Wires leave a turning tube in the middle of a robot joint and plug into the round board there; others come to the board from the side. Both bundles must be tied down. Datum: top of the board on the joint's axis, Z away from it.
- Three standoffs, 7 high, M2.5, on Ø64 at 0°, 120° and 240°.
- Screw heads, 2.5 high, must end below z = 11.8, as a cover lies close above.
- The tube, Ø15, turns and ends at z = 7.7.
- Each bundle is 5.2 thick. Tie the tube's as near the axis as possible above the tube, and the other on the 0° side past the board's edge at radius 38.
- Near the axis there is room up to z = 25.
- The tube's bundle, loose wires in a slack braid, must slip out sideways when the board is changed.
- It works near motors, at up to 80 °C. 1,800 a year.

Three supports, an eye and two tie points make a flat spider, which 1,800 a year justify moulding. Glass-filled nylon stays stiff at 80 °C in arms only 5 wide and 3 thick.

The eye is Ø17, so the turning tube has 1 mm all round. A 5 mm gap in its rim lets the slack bundle out. At the standoffs the pads are thinned to 2 mm, which puts the screw heads at 7 + 2 + 2.5 = 11.5 mm.

One tie post stands over the eye on a buttress, 4.5 mm off the axis. With half its drafted thickness, 1.2 mm, and the bundle's radius, 2.6 mm, the bundle's centre lies 0.7 mm off the axis, so the wires twist and hardly swing. The other post hangs down at radius 42, past the board's edge.

Each post has a 3.5 mm neck under two ears. The ears' undersides are open through the bracket's plane, and the mould's halves shut there on faces leaning 4°. No slide is needed.

The part in CadQuery (millimetres):

```python
"""Arm cable bracket."""

import math
import cadquery as cq

CLEAR = {2.5: 2.9, 3: 3.4, 4: 4.5, 8: 9}
LEAD = 0.5  # lead-in chamfer
DRAFT = 1
POST_M = 2.5
LEG_H, BRACKET_T, BRACKET_W, BRACKET_PAD, PAD_R, EYE_R = 7, 3, 5, 2, 3.2, 8.5  # cable bracket on its standoffs
HORN_X, HORN_T, HORN_FEET, HORN_NECK, HORN_HEAD, HORN_EAR = -4.5, 2.6, (5, 3), 3.5, 2, 2  # its tie posts
SHUT_OFF = 4  # degrees that their necks lean, as the mould's halves shut on each other there


class ArmTrain:
    """What joints 1 to 3 share"""
    brake_pcd = 64
    board_d = 76


def polar(r, angle):
    return (r * math.cos(math.radians(angle)), r * math.sin(math.radians(angle)))


def circle_of(pcd, n, start=0):
    return [polar(pcd / 2, start + k * 360 / n) for k in range(n)]


def post_spots(j):
    return circle_of(j.brake_pcd, 3)


def horn_notches(foot):
    """Under the ears of a post's head. They are open through the bracket's plane, so that the mould needs no slide."""
    drop = foot + HORN_NECK
    neck = BRACKET_W + 2 * drop * math.tan(math.radians(SHUT_OFF))
    outside = neck / 2 + HORN_EAR
    return (
        cq.Workplane("YZ")
        .polyline([(BRACKET_W / 2, 0), (outside, 0), (outside, drop), (neck / 2, drop)])
        .close()
        .extrude(HORN_T, both=True)
        .mirror("XZ", union=True)
    )


def horn(foot, back):
    """A tie post: the tie lies in a neck between the buttress at its foot and the ears of its head."""
    buttress = (
        cq.Workplane("XY")
        .center(-back / 2, 0)
        .rect(back, BRACKET_T)
        .extrude(foot, taper=DRAFT)
    )
    return (
        cq.Workplane("XY")
        .rect(HORN_T, BRACKET_W + 2 * HORN_EAR)
        .extrude(foot + HORN_NECK + HORN_HEAD, taper=DRAFT)
        .cut(horn_notches(foot))
        .union(buttress)
    )


j = ArmTrain
horn_end = j.board_d / 2 + 4
arm_l = horn_end + HORN_T / 2

outline = (
    cq.Sketch()
    .circle(EYE_R + BRACKET_T)
    .parray(j.brake_pcd / 4, 0, 360, 3)
    .rect(j.brake_pcd / 2, BRACKET_W)
    .reset()
    .push([(arm_l / 2, 0)])
    .rect(arm_l, BRACKET_W)
    .reset()
    .push(post_spots(j))
    .circle(PAD_R)
    .reset()
    .circle(EYE_R, mode="s")
    .push([polar(EYE_R + 1, 60)])  # the harness slips out here when the board is changed
    .rect(6, BRACKET_W, angle=60, mode="s")
    .reset()
    .clean()
)

part = (
    cq.Workplane("XY", origin=(0, 0, LEG_H))
    .placeSketch(outline)
    .extrude(BRACKET_T)
    .copyWorkplane(cq.Workplane("XY", origin=(0, 0, LEG_H + BRACKET_T)))
    .pushPoints(post_spots(j))
    .cboreHole(CLEAR[POST_M], 2 * (PAD_R + 0.2), BRACKET_T - BRACKET_PAD)
)

# The bracket's two tie posts
upper = horn(HORN_FEET[0], EYE_R + BRACKET_T - LEAD + HORN_X).translate((HORN_X, 0, LEG_H + BRACKET_T))
lower = (
    horn(HORN_FEET[1], BRACKET_T)
    .rotate((0, 0, 0), (1, 0, 0), 180)
    .translate((horn_end, 0, LEG_H))
)

result = part.union(upper).union(lower)
```
